Two toothed wheels, one on each side of a robot's shoulder hub, turn the arm. Both are the same piece. Datum: the wheel's inner face, with z outward along the shoulder axis.

- Belt: HTD 5M, 9 mm wide, 89 teeth, centred at z 5.5. The pinion has 14 teeth and flanges, and the centres are 104.65 mm apart, which sets 72 teeth here.
- Torque: 5.9 N m per wheel.
- Hub: a 98 mm spigot ends at z 2. Six M4 inserts lie on a 38 mm radius at 30°, 90° and so on, with M4 × 10 screws. A 4 mm pin at 0° on the same radius stands 5 mm proud.
- Bearing: 608 (8 × 22 × 7), inner face at z 2. A 12 mm spacer leaves it outward.
- Turret cheek at z 18.5. The endless belt, 3.7 mm thick, must slip in past the wheel.
- Dry room, 80 a year.

At 5.9 N m the belt pulls 5.9 / 0.0573 = 103 N, spread over more than half of 72 teeth, so printed PETG teeth will do. The wheel lies on its outer face in the printer, so the teeth stand upright and come out clean.

The toothed part is 11 mm wide for the 9 mm belt. A plain 1.5 mm rim outside it stands 0.6 mm above the tooth tips; the pinion's flanges do the guiding. The wheel ends at z 12.5, which leaves 6 mm to the cheek for threading in the belt.

A 2 mm deep recess of 98.3 mm fits over the hub's spigot. The pin sets the angle, and six screws with sunk heads clamp 4.5 mm of plastic.

The bearing seat is bored after printing to 21.94 mm, since a printed bore won't hold a 0.06 mm press fit. Outside it remains a 3.5 mm shoulder with an 18.1 mm hole, which touches only the outer ring and clears the spacer.

The model, in build123d:

```python
"""Shoulder wheel."""

import math
from functools import cache
from typing import NamedTuple
from build123d import *

SHOULDER_Z = 230
SHOULDER_LEAN = 30
PLAY = 0.3
PRESS = 0.06
LEAD = 0.5


class Belt(NamedTuple):
    pitch: float
    width: float
    teeth: int
    wheel: int
    pinion: int
    land: float  # inside the pitch line
    back: float  # outside the pitch line
    tooth: tuple  # half width, depth
    groove: tuple

    def radius(self, teeth):
        return teeth * self.pitch / math.tau

    @property
    def centres(self):
        big, small = self.radius(self.wheel), self.radius(self.pinion)
        c = self.teeth * self.pitch / 4
        for _ in range(30):
            a = math.asin((big - small) / c)
            c = (self.teeth * self.pitch - math.pi * (big + small) - 2 * a * (big - small)) / (2 * math.cos(a))
        return c


class Bearing(NamedTuple):
    bore: float
    outside: float
    wide: float

    @property
    def inner(self):  # over the inner ring
        return round(self.bore + 0.32 * (self.outside - self.bore), 1)

    @property
    def lip(self):  # a shoulder with this bore touches the outer ring only
        return round(self.outside - 0.28 * (self.outside - self.bore), 1)


SHOULDER_BELT = Belt(5, 9, 89, 72, 14, 0.572, 1.168, (1.6, 1.95), (1.85, 2.16))  # HTD 5M; each run is set to 40 N
B608 = Bearing(8, 22, 7)
DOWEL = 4
DOWEL_L = 10
CLEAR = {2: 2.4, 2.5: 2.9, 3: 3.4, 4: 4.5, 5: 5.5, 6: 6.6}
WHEEL_Y = 30.5
WHEEL_W = 11
WHEEL_RIM = 1.5
WHEEL_SCREW_R = 38
HUB_PILOT = 98
ARM_W = 65
UP = (Align.CENTER, Align.CENTER, Align.MIN)
DOWN = (Align.CENTER, Align.CENTER, Align.MAX)
Y = Vector(0, 1, 0)
Z = Vector(0, 0, 1)
SIDES = (-1, 1)  # near, far


def facing(point, way, x_dir=None):
    """A place whose z axis points along way."""
    return Location(Plane(origin=point, z_dir=way, x_dir=x_dir))


def polar(r, angle, z=0):
    return Vector(r * math.cos(math.radians(angle)), r * math.sin(math.radians(angle)), z)


ARM = Pos(0, 0, SHOULDER_Z) * Rot(0, -SHOULDER_LEAN, 0)  # z along the upper arm
WHEELS = [facing((0, s * WHEEL_Y, 0), Y * s, Z) for s in SIDES]  # in the arm
WHEEL_PILOT = ARM_W / 2 - WHEEL_Y
WHEEL_DOWEL = Pos(WHEEL_SCREW_R, 0, WHEEL_PILOT - DOWEL_L / 2)  # in a wheel


class Screws(NamedTuple):
    """Like screws: their heads bear at the seats, their shanks point to -z, and their inserts begin at grip."""

    name: str
    frame: Location
    seats: list
    kind: str
    d: float
    length: float
    grip: float
    insert: float = 0

    @property
    def mouths(self):
        return [s * Pos(0, 0, -self.grip) for s in self.seats]


CAP = "ISO4762"
SUNK = "ISO10642"
M4_INSERT = 6
WHEEL_SCREWS = Screws("Wheel", ARM, [w * Pos(polar(WHEEL_SCREW_R, a, WHEEL_PILOT + 4.5)) for w in WHEELS for a in range(30, 360, 60)], CAP, 4, 10, 4.5, M4_INSERT)


def sink(places, d, depth, lead=0):
    """Flat-bottomed holes along -z of each place, with a lead-in."""
    with Locations(*places):
        Cylinder(d / 2, depth, align=DOWN, mode=Mode.SUBTRACT)
        if lead:
            Cone(d / 2, d / 2 + lead, lead, align=DOWN, mode=Mode.SUBTRACT)


def screw_holes(screws, recess=0, room=40, seats=None):
    """Clearance holes, with a countersink or with a recess above the seat."""
    with Locations(*(seats or screws.seats)):
        Cylinder(CLEAR[screws.d] / 2, screws.grip, align=DOWN, mode=Mode.SUBTRACT)
        if screws.kind == SUNK:
            Cone(screws.d / 2, screws.d * 1.12, screws.d * 0.62, align=DOWN, mode=Mode.SUBTRACT)
        if recess:
            Cylinder(recess / 2, room, align=UP, mode=Mode.SUBTRACT)


def dowel_holes(places, length, play=0):
    with Locations(*(p * Pos(0, 0, length / 2) for p in places)):
        Cylinder((DOWEL + play) / 2, length + 2 * PLAY * (play > 0), mode=Mode.SUBTRACT)


def tooth_face(point, count, belt, shape):
    """The outline of round teeth or grooves along a pitch line; point(s, h) lies s along it and h outside."""
    (half, deep), edges = shape, []
    for s in (k * belt.pitch for k in range(count)):
        edges.append(Edge.make_three_point_arc(point(s - half, -belt.land), point(s, -belt.land - deep), point(s + half, -belt.land)))
        a, m, b = (point(s + u, -belt.land) for u in (half, belt.pitch / 2, belt.pitch - half))
        edges.append(Edge.make_three_point_arc(a, m, b) if (m - (a + b) / 2).length > 1e-4 else Edge.make_line(a, b))
    return Face(Wire(edges))


def pulley_face(belt, teeth):
    r = belt.radius(teeth)
    return tooth_face(lambda s, h: polar(r + h, math.degrees(s / r)), teeth, belt, belt.groove)


@cache
def make_shoulder_wheel():
    """72 teeth, HTD 5M, with a plain rim outside the belt and the seat of a 608 bearing."""
    with BuildPart() as wheel:
        with BuildSketch():
            add(pulley_face(SHOULDER_BELT, SHOULDER_BELT.wheel))
        extrude(amount=WHEEL_W)
        with Locations((0, 0, WHEEL_W)):
            Cylinder(SHOULDER_BELT.radius(SHOULDER_BELT.wheel), WHEEL_RIM, align=UP)
        sink([Rot(180, 0, 0)], HUB_PILOT + PLAY, WHEEL_PILOT, LEAD)
        sink([facing((0, 0, WHEEL_PILOT), -Z)], B608.outside - PRESS, B608.wide, LEAD)
        sink([Pos(0, 0, WHEEL_W + WHEEL_RIM)], B608.lip, WHEEL_W)
        dowel_holes([WHEEL_DOWEL], DOWEL_L + 2 * LEAD)
        screw_holes(WHEEL_SCREWS, 8, seats=[WHEELS[0].inverse() * s for s in WHEEL_SCREWS.seats[:6]])
    return wheel.part


result = make_shoulder_wheel()
```
